The last wheel of a small gearbox drives a toy robot's crank at 60 rpm through a pull-out axle.
- Datum: the gearbox's outer face on the wheel's axis, z inward.
- It is driven at 4.2 to 1 by a 10-tooth pinion: module 0.5, 20 degrees, profile shift +0.35, centre distance 13.0 mm, teeth from z 3.7 to 8.8.
- Bearings: an 8.2 mm bore from z 0 to 3.75, and an 8.0 mm bore from z 15.7 to a closed end at 19.7.
- Another wheel passes 4.4 mm from the axis between z 8.8 and 11.8.
- The axle enters from z 0. A cross, 5.4 mm over its arms and 2.2 mm thick, reaches z 6.1. Two sprung prongs, 4.4 mm across, follow; their barbs, 5.2 mm across, start at z 12.2 and end at z 14. They must click in, and let go at about 20 N.
- Torque: 0.17 N m at stall.
- Greased or dry, 40,000 a year.

A ratio of 4.2 on a 10-tooth pinion means 42 teeth. Their shift is -0.35, which cancels the pinion's and keeps the 13.0 mm centres. At stall the teeth carry 0.17 / 0.0105 = 16 N. Over a 4.5 mm face, with a form factor of 0.36, that is 16 / (4.5 x 0.5 x 0.36) = 20 MPa, which acetal stands with room to spare.

The hub is hollow and runs in both bearings, so the wheel needs no pin of its own and the axle can pass inside. It is 8.0 mm at the outer end and tapers to 7.8 mm at the inner one, 0.2 mm under each bore. It clears the passing wheel by 0.4 mm.

Inside, a cross socket 6 mm deep takes the torque. A 4.6 mm throat follows, then a 45 degree step at z 12.2, behind which the barbs catch and from which they slide out again.

The web is 1.8 mm thick. The gate sits in a pocket in the hub's end, clear of the bearing.

The model, in CadQuery:

```python
"""Output gear. Its hollow hub runs in both bearings; behind the cross socket is the step that the axle's prongs catch."""

import math
import cadquery as cq

DRAFT, BOSS_DRAFT = 0.5, 0.75
SLOPE = math.tan(math.radians(DRAFT))
ROOT = 0.3
FLOAT = 0.15
PLAY, RUNNING = 0.2, 0.1  # on the diameter, of a moulded bearing and of a seat
GATE_POCKET, GATE_POCKET_LENGTH = 0.6, 2.5
AXLE_CROSS = (5.4, 2.2)
PRONGS = 4.4
PRONG_BARB = 0.4
PRONG_LENGTH = 6.0
SEAM = 20.5
PLATE = 1.6
PLATE_LOW = SEAM - PLATE / 2
MODULE = 0.5
SHIFT = 0.35
BACKLASH = 0.08
WHEEL_TEETH = (42, 33, 31, 28)
WHEEL_Z = ((3.9, 8.4), (8.8, 11.8), (12.2, 14.7), (15.1, 17.6))
WEB = 1.8
GEAR_RIM = 1.4
HUB = 8.0
HUB_Z = 0.2
HUB_SOCKET = 6.0
JOURNAL = 7.8
CATCH_Z, JOURNAL_Z = HUB_Z + HUB_SOCKET + PRONG_LENGTH, PLATE_LOW - FLOAT


def polar(length, angle):
    return (length * math.cos(math.radians(angle)), length * math.sin(math.radians(angle)))


def cross(size, grown=0.0):
    span, arm = size
    return (
        cq.Sketch()
        .rect(span + grown, arm + grown)
        .rect(arm + grown, span + grown)
        .circle((span + grown) / 2, mode="i")
        .clean()
    )


def teeth(plane, count, shift):
    """Involute spur teeth of 20 degrees, the first on the x axis."""
    pressure, radius = math.radians(20), MODULE * count / 2
    base, root, tip = radius * math.cos(pressure), radius + MODULE * (shift - 1.25), radius + MODULE * (shift + 1)
    thickness = MODULE * (math.pi / 2 + 2 * shift * math.tan(pressure)) - BACKLASH / 2

    def half_angle(r):
        roll = math.acos(min(base / r, 1))
        return math.degrees(thickness / (2 * radius) + math.tan(pressure) - pressure - math.tan(roll) + roll)

    radii = (root, base, (base + tip) / 2, tip)
    outline = plane.moveTo(*polar(root, half_angle(root) - 360 / count))
    for k in range(count):
        rise, fall = ([polar(r, 360 * k / count + side * half_angle(r)) for r in radii] for side in (-1, 1))
        outline = (
            outline.lineTo(*rise[0])
            .lineTo(*rise[1])
            .threePointArc(rise[2], rise[3])
            .lineTo(*fall[3])
            .threePointArc(fall[2], fall[1])
            .lineTo(*fall[0])
        )
    return outline.close()


def web_recess(stage, hub):
    """The hollow between a wheel's hub and its rim."""
    low, top = WHEEL_Z[stage]
    rim = MODULE * (WHEEL_TEETH[stage] / 2 - 1.25 - SHIFT) - GEAR_RIM
    drawn_in = (top - low - WEB) * math.tan(math.radians(BOSS_DRAFT))
    return (
        cq.Workplane("XZ")
        .polyline([(hub / 2, top), (rim, top), (rim - drawn_in, low + WEB), (hub / 2 + drawn_in, low + WEB)])
        .close()
        .revolve(360, (0, 0, 0), (0, 1, 0))
    )


low, top = WHEEL_Z[0]
throat, chamber, floor = (PRONGS + PLAY) / 2, (PRONGS + PLAY) / 2 + PRONG_BARB, HUB_Z + HUB_SOCKET
outside = [(0, HUB_Z), (HUB / 2 - ROOT, HUB_Z), (HUB / 2, HUB_Z + ROOT), (HUB / 2, top), (JOURNAL / 2, JOURNAL_Z - ROOT), (JOURNAL / 2 - ROOT, JOURNAL_Z)]
inside = [(chamber + (JOURNAL_Z - CATCH_Z) * SLOPE, JOURNAL_Z), (chamber, CATCH_Z + PRONG_BARB), (throat, CATCH_Z), (throat - PRONG_LENGTH * SLOPE, floor), (0, floor)]

wheel = (
    teeth(cq.Workplane("XY", origin=(0, 0, low)), WHEEL_TEETH[0], -SHIFT)
    .moveTo(0, 0)
    .circle(HUB / 2 - ROOT)
    .extrude(top - low)
    .cut(web_recess(0, HUB))
)
hub = cq.Workplane("XZ").polyline(outside + inside).close().revolve(360, (0, 0, 0), (0, 1, 0))
socket = (
    cq.Workplane("XY", origin=(0, 0, HUB_Z))
    .placeSketch(cross(AXLE_CROSS, RUNNING))
    .extrude(HUB_SOCKET, taper=DRAFT)
)
mouth = cq.Workplane(
    obj=cq.Solid.makeCone(
        AXLE_CROSS[0] / 2 + ROOT, AXLE_CROSS[1] / 2, (AXLE_CROSS[0] - AXLE_CROSS[1]) / 4, pnt=cq.Vector(0, 0, HUB_Z)
    )
)
# a pocket in the hub's inner end keeps the gate's stub off the bearing's closed end
gate_pocket = cq.Workplane("XY", origin=(0, 0, JOURNAL_Z - GATE_POCKET)).box(
    JOURNAL, GATE_POCKET_LENGTH, GATE_POCKET, centered=(False, True, False)
)

result = wheel.union(hub).cut(socket).cut(mouth).cut(gate_pocket)
```
